Close the underside of a dry machine cabinet, whose base frame has an opening of 956 x 566 mm between 45 mm rails; 80 mm posts already stand in the corners, with their inner faces 443 and 248 mm from the frame's centre, and the panels' sills cover the outer 34 mm of each rail. Two 45 mm bearers run lengthwise, 87.5 mm either side of the centre and level with the rails, and the items above are screwed through the floor into their slots: two 40 mm wide pump slides with M6 screws at 450 mm left and 120 mm right of centre, two stops with M8 screws at 165 mm right, and the foot of an electrical plate with M6 screws at 345 mm right. The pump and its sledge weigh 88 kg, and 30 floors are needed a year.

Everything heavy stands over the two bearers, so the floor is only squeezed between slide and bearer and never has to span with the pump's 88 × 9.81 = 863 N. A flat sheet of 1.5 mm is enough, with no folds. It is laser-cut from galvanised steel, which needs no paint inside a dry cabinet. At 972 x 582 mm it laps each rail by 8 mm. Its edge then lies 37 mm in from the frame's outside, 3 mm clear of the panels' sills. The corners are notched 44 x 44 mm, which leaves 1 mm to each post, so the sheet can be lowered in one piece after the posts are up. Six holes of 6.6 mm and two of 9 mm let the screws of slides, plate and stops pass into the bearers; the same screws hold the floor down.

CAD program (build123d, mm):

```python
"""Floor sheet."""

from build123d import *

X = Vector(1, 0, 0)
Y = Vector(0, 1, 0)
Z = Vector(0, 0, 1)
SIDES = (-1, 1)
CLEAR = {3: 3.4, 4: 4.5, 5: 5.5, 6: 6.6, 8: 9}
WIDTH = 1050
SHEET = 1.5  # thickness
ROOF_LAP = 2
FRAME_X = WIDTH / 2 - ROOF_LAP
FRAME_Y = 656
CENTRE_Y = FRAME_Y / 2
CASTOR_H = 88
CASTOR_PLATE = 12
BASE_Z = CASTOR_H + CASTOR_PLATE
POST = 80
POST_X = FRAME_X - POST / 2
RAIL = 45
DECK_Z = BASE_Z + RAIL
FLOOR_LAP = 8
PUMP_FEET = (375, 175)
RUNNER_X = (-509, 155)
RUNNER_STOP = (20, 44, 5)
SLIDE_X = (-485, RUNNER_X[1])
SLIDE_SCREWS = 570
PLATE_X = 320
PLATE_FOOT = 40


def spot(at, way=Z, across=None):
    """A place whose z lies along way and whose x lies along across."""
    way = Vector(way)
    return Location(Plane(Vector(at), x_dir=across if across is not None else Y if abs(way.X) > 0.9 else X, z_dir=way))


def about(origin):
    """Lets a piece's features be given where they lie in the machine."""
    return Locations(-Vector(origin))


def corners_of(size, at=(0, 0, 0), way=Z):
    return [(spot(at, way) * Pos(s * size[0] / 2, t * size[1] / 2)).position for s in SIDES for t in SIDES]


def pair_of(apart, at, along):
    return [Vector(at) + along * (s * apart / 2) for s in SIDES]


def span(middle, size):
    return middle - size / 2, middle + size / 2


def mean(ends):
    return (ends[0] + ends[1]) / 2


def extent(ends):
    return abs(ends[1] - ends[0])


def block(xs, ys, zs, mode=Mode.ADD, r=0, along=Axis.Z):
    """A box between limits; a single number is a centred size. r rounds the edges along one axis."""
    limits = [v if isinstance(v, tuple) else span(0, v) for v in (xs, ys, zs)]
    with BuildPart(mode=Mode.PRIVATE) as box:
        with Locations(tuple(map(mean, limits))):
            Box(*map(extent, limits))
        if r:
            fillet(box.edges().filter_by(along), r)
    add(box.part, mode=mode)


def pocket(xs, ys, zs, r=0, along=Axis.Z):
    block(xs, ys, zs, Mode.SUBTRACT, r, along)


def boss(d, at, way, long, mode=Mode.ADD):
    with Locations(*[spot(p, way) for p in (at if isinstance(at, list) else [at])]):
        Cylinder(d / 2, long, align=(Align.CENTER, Align.CENTER, Align.MIN), mode=mode)


def holes(d, at, way, deep):
    boss(d, at, way, deep, Mode.SUBTRACT)


PLATE_FOOT_SCREWS = pair_of(PUMP_FEET[1], (PLATE_X + PLATE_FOOT - 15, CENTRE_Y, DECK_Z), Y)
SLIDE_BOLTS = corners_of((SLIDE_SCREWS, PUMP_FEET[1]), (mean(SLIDE_X), CENTRE_Y, DECK_Z))
RUNNER_STOPS = pair_of(PUMP_FEET[1], (RUNNER_X[1] + RUNNER_STOP[0] / 2, CENTRE_Y, DECK_Z), Y)

with BuildPart() as p:
    block(2 * (FRAME_X - RAIL + FLOOR_LAP), FRAME_Y - 2 * (RAIL - FLOOR_LAP), (0, SHEET))
    with GridLocations(2 * POST_X, FRAME_Y - POST, 2, 2):
        pocket(POST + 2, POST + 2, (0, SHEET), 3)
    with about((0, CENTRE_Y, DECK_Z)):
        holes(CLEAR[8], RUNNER_STOPS, Z, SHEET)
        holes(CLEAR[6], PLATE_FOOT_SCREWS + SLIDE_BOLTS, Z, SHEET)

result = p.part
```
